- When the carriage of a linear axis is off its base, one row of 4.5 mm balls would fall out of its open side. This part keeps them in. In use it must not touch them.
- Datum: the line joining the centres of the two end turns, 148 mm apart.
- The loaded balls run straight, 6 mm off that line, then round each turn at 6 mm radius.
- Beyond the balls, the fixed base's track has a slot 1.5 mm wide, from 6.6 to 9.4 mm off the line, open along the whole travel.
- Each turn is a moulded cap whose outer wall lies at 8.55 mm radius. The wall may be grooved up to 1 mm wide and 0.95 mm deep.
- Balls must pass from row to turn without a step, at up to 2 m/s.
- Greased. 1,200 a year.

The only free room beyond the balls is a slot 1.5 mm wide, and a 0.8 mm wire fits it with 0.35 mm at each side. It is hard 301 spring wire, bent once at each end, so it springs back straight after handling.

The straight part runs 8.75 mm off the datum line. Its inner edge is then at 8.35 mm, 0.1 mm clear of the balls, and its outer edge at 9.15 mm stays inside the slot.

At each end the wire bends through 150° at 8.9 mm radius, about a point 0.15 mm toward the return side. That small shift makes it sink slowly into its groove: the inner edge starts at 8.35 mm and ends at about 8.63 mm, behind the cap's wall at 8.55 mm. A ball is handed from wire to wall on a tangent. The long hooks also hold the wire in the caps without any fastener.

CAD program (CadQuery, mm):

```python
"""Ball retainer. The middles of the two turns lie on X, and the loaded row toward +Y."""

import math

import cadquery as cq

BALL_D = 4.5
TURN_R = 6
WIRE_D = 0.8
WIRE_PLAY = 0.1
WIRE_SINK = 0.15
WIRE_WRAP = 150
WIRE_R = TURN_R + BALL_D / 2 + WIRE_PLAY + WIRE_D / 2 + WIRE_SINK
CARRIAGE_L = 148

end, y = CARRIAGE_L / 2, WIRE_R - WIRE_SINK
wrap = math.radians(WIRE_WRAP)


def turn_point(side, angle):
    """Point on the turn at the given side, at an angle from its top."""
    return (
        side * (end + WIRE_R * math.sin(angle)),
        y - WIRE_R + WIRE_R * math.cos(angle),
    )


path = (
    cq.Workplane("XY")
    .moveTo(*turn_point(-1, wrap))
    .threePointArc(turn_point(-1, wrap / 2), (-end, y))
    .lineTo(end, y)
    .threePointArc(turn_point(1, wrap / 2), turn_point(1, wrap))
    .wire()
)

wire_end = cq.Plane(
    origin=(*turn_point(-1, wrap), 0),
    xDir=(0, 0, 1),
    normal=(math.cos(wrap), math.sin(wrap), 0),
)
result = cq.Workplane(wire_end).circle(WIRE_D / 2).sweep(path)
```
